Slats 3.04 mm thick stand upright across a laser's cart, and this part holds them at 66 mm pitch while letting each lift out by hand. Three rows run along the cart, each in two halves. From the cart's middle, a half has 31 slats, the first at 33 mm, and ends at a cross member 2070 mm away. It stands on four tubes 80 mm wide, at 264, 792, 1320 and 1848 mm, whose tops are 820 mm above the floor. The slats rest at 835 mm, on notches 10 mm high and 3.26 mm wide that straddle this part, and nothing may rise above 885 mm. Under the heaviest plate a slat brings about 100 N to each row if they share evenly, and up to 180 N to the middle one. Slag and stray laser light reach it. 360 are needed a year.

This is a wearing part with 31 exact slots, which suits laser-cut sheet. I take S235, 2.66 mm thick, left bare because paint would burn. The strip is 90 mm high and 2069.5 mm long. Recesses 82 mm wide let it down over the four tubes, and it is welded on edge to their tops and sides, on both its faces. Slots 3.24 mm wide give a slat 0.2 mm of play, and their 35 mm depth keeps it upright.

A plain strip 50 mm high, standing on the tubes, would have only 15 mm of steel under a slot. The worst place is the overhang at the cart's middle. At the slot at 231 mm, on the first tube's rounded edge, three slats further out give 100 x (66 + 132 + 198) = 39.6 N m, or about 400 MPa, above yield unless the weld helps. With 180 N it would be 71.3 N m, or about 715 MPa, three times the yield of S235, and even the slot at 165 mm would see about 360 MPa.

So the strip reaches 40 mm further down between the tubes, to 780 mm. With 55 mm of steel under it, the slot at 165 mm sees about 27 MPa with 180 N. Over a tube only 15 mm remains, but the welds at the tube's side relieve the slot at 231 mm. They hold the strip over 32 mm of the tube's flat side, which could take the three slats' 180 x (59 + 125 + 191) = 67.5 N m alone, with about 150 MPa in the strip. A thick plate is stiff enough to pass some load on to neighbouring slats, but the middle row has to be tested with one.

The model, in FreeCAD:

```python
"""Slat comb, drawn lying flat: x runs from the cart's middle, y is the height above the floor."""

import FreeCAD as App
import Part
from FreeCAD import Vector

GAUGE = 2.66
TABLE_TOP = 870
CART_CROSS_W, CART_CROSS_H = 80, 80  # w across, h high
CART_HALF = 2070
CART_CROSS_Z = 780
SLAT_T = 3.04
SLAT_PITCH = 66
SLATS = 62
SLAT_Z = (835, 935)


def notch(x, y, w, h):
    """A cutter centred on (x, y), reaching 1 mm past both sides of the sheet."""
    return Part.makeBox(w, h, GAUGE + 2, Vector(x - w / 2, y - h / 2, -1))


slots = [(SLAT_PITCH * (k + 0.5), TABLE_TOP, SLAT_T + 0.2, 2 * (TABLE_TOP - SLAT_Z[0])) for k in range(SLATS // 2)]

# The strip reaches down between the tubes, and is welded to their sides too; each recess leaves 1 mm beside its tube.
recesses = [(8 * SLAT_PITCH * (k + 0.5), CART_CROSS_Z, CART_CROSS_W + 2, CART_CROSS_H) for k in range(4)]

strip = Part.makeBox(CART_HALF - 0.5, TABLE_TOP - CART_CROSS_Z, GAUGE, Vector(0.5, CART_CROSS_Z, 0))
result = strip.cut([notch(*n) for n in slots + recesses])
Part.show(result)
```
